- It leads a bundle of thin wires from a slip ring up through a fixed hollow spindle to a camera head that turns without end. The wires turn with the head and must not rub on the spindle.
- Datum: the top of the slip ring's fixed case; up is positive.
- The slip ring's rotor stands 4 mm out of the case and is 8 mm across. The wires leave from its end.
- The spindle's bore is 13 mm. Its upper rim, a steel edge, lies at 45.2 mm.
- Speed: up to 60° a second, with only the wires' weight and pull as load.
- Dry inside; no lubricant.
- 200 a year.

Something smooth has to turn with the wires all the way past the steel rim, so I make a tube that rides on the rotor. Acetal slides dry on steel if the tube leans against the bore, and it turns cleanly from rod.

The outside is 12 mm, which leaves 0.5 mm all round in the spindle. The bore is 7.9 mm, a press of 0.1 mm on the 8 mm rotor, and that drives it without a screw. It starts 0.5 mm above the fixed case, so it doesn't rub there, and overlaps the rotor by 3.5 mm.

At 45.7 mm long it ends at 46.2, one millimetre above the spindle's rim. The wires bend over plastic and never touch the steel edge. Both ends are chamfered by 0.6 mm inside and out, which eases the press and takes the sharp corner off where the wires leave.

The part in CadQuery (millimetres):

```python
"""Wire guide.

z = 0 is its lower end, 0.5 above the top of the slip ring's fixed case; up is positive.
The heights WEB_Z, PAN_WORM[1], PAN_WHEEL_Z, PAN_NUT_Z and GUIDE_Z count from the floor under the robot, where the case's top lies at 1267.
"""

import cadquery as cq

WEB_Z = (1247, 1252)
SHAFT_BORE = 12
WHEEL_FACE = 8
WHEEL_L = 16
WORM_CENTRES = 27
WHEEL_SEAT = WHEEL_L - WHEEL_FACE - 0.2
PAN_WORM = (WORM_CENTRES, 1301)


def ring(bore, d, length, lead=0.3):
    return (
        cq.Workplane("XY")
        .circle(d / 2)
        .circle(bore / 2)
        .extrude(length)
        .edges("%CIRCLE")
        .chamfer(lead)
    )


PAN_WHEEL_Z = PAN_WORM[1] - WHEEL_FACE / 2 - WHEEL_SEAT
PAN_NUT_Z = PAN_WHEEL_Z + WHEEL_L
GUIDE_Z = (WEB_Z[0] + 20.5, PAN_NUT_Z + 8)


def make_wire_guide():  # it turns with the slip ring's rotor, and carries its wires past the spindle's rim
    return ring(7.9, SHAFT_BORE, GUIDE_Z[1] - GUIDE_Z[0], 0.6)


result = make_wire_guide()
```
